- Covers the calibration socket on the front of a robot grinding unit. Service staff take it off, sometimes with gloves on.
- Neighbour: a seat 30.4 x 27.4 mm with R6.2 corners, sunk about 4 mm into a domed cover. Datum is the seat's centre.
- In the seat: four M3 threads, 4 mm deep, at (±9.75, ±7), and a 14 x 6 mm opening in the middle through which the socket is reached.
- A foam gasket, 28 x 25 x 1.5 mm, goes between the two and should be squeezed by a third.
- Grinding dust, splashes and shaking; nothing may stand out that catches a hose.
- 400 a year.

Gloved fingers need something to hold, so the cap is 14 mm thick and stands about 10 mm out of the dome. Its front edge is rounded to R2 and the screw heads are sunk 3.2 mm, so a hose slides over it.

The back has a recess 1 mm deep for the 1.5 mm foam, with a 1 mm metal rim round it. The rim lands on the seat, so the foam is always squeezed by a third however hard the screws are turned, and the joint doesn't settle under shaking.

In the middle a 14 x 6 mm hollow, 6 mm deep, continues the opening over the socket. The outline of 30 x 27 mm leaves 0.2 mm of play all round.

It is milled from 6061-T6 bar in two set-ups, tumbled and anodised black. A moulded cap would need a tool for only 400 pieces a year.

CAD program (build123d, mm):

```python
"""Cap."""

from build123d import *

UP = (0, 0, 1)
BELOW = (Align.CENTER, Align.CENTER, Align.MAX)
SIDES = (-1, 1)
CLEARANCE = {2.5: 2.9, 3: 3.4, 4: 4.5, 5: 5.5, 6: 6.6}
COUNTERBORE = {2.5: 5, 3: 6, 4: 8, 5: 9.5, 6: 11}
GASKET_SET = 1
CAP_W = 30
CAP_H = 27
CAP_R = 6
CAP_FACE = 15
CAP_EDGE = 2
CAP_SINK = 3.2
CAP_SEAT = 1
CAP_RIM = 1
CAP_T = CAP_FACE - CAP_SEAT
CAP_GASKET = (CAP_W - 2 * CAP_RIM, CAP_H - 2 * CAP_RIM, CAP_R - CAP_RIM)
CAP_PITCH_X, CAP_PITCH_Y = 19.5, 14
CAP_SCREWS = [(i * CAP_PITCH_X / 2, j * CAP_PITCH_Y / 2) for i in SIDES for j in SIDES]
SERVICE_W, SERVICE_H, SERVICE_R, CAP_HOLLOW = 14, 6, 2.2, 6  # opening for the service header


def at(point, axis, x_dir=None):
    """A place whose z points along axis."""
    return Plane(point, x_dir=x_dir, z_dir=axis).location


def facing(axis, points):
    """Places for holes in a face that looks along axis."""
    return Locations(*[at(p, axis) for p in points])


def bore(d, depth):
    Cylinder(d / 2, depth, align=BELOW, mode=Mode.SUBTRACT)


def counterbored(d, sink, depth):
    bore(CLEARANCE[d], depth)
    bore(COUNTERBORE[d], sink)


with BuildPart() as cap:
    with BuildSketch():
        RectangleRounded(CAP_W, CAP_H, CAP_R)
    extrude(amount=CAP_T)
    fillet(cap.edges().group_by(Axis.Z)[-1], CAP_EDGE)
    with BuildSketch():
        RectangleRounded(*CAP_GASKET)
    extrude(amount=GASKET_SET, mode=Mode.SUBTRACT)
    with BuildSketch():
        RectangleRounded(SERVICE_W, SERVICE_H, SERVICE_R)
    extrude(amount=CAP_HOLLOW, mode=Mode.SUBTRACT)
    with facing(UP, [(x, y, CAP_T) for x, y in CAP_SCREWS]):
        counterbored(3, CAP_SINK, CAP_T)

result = cap.part
```
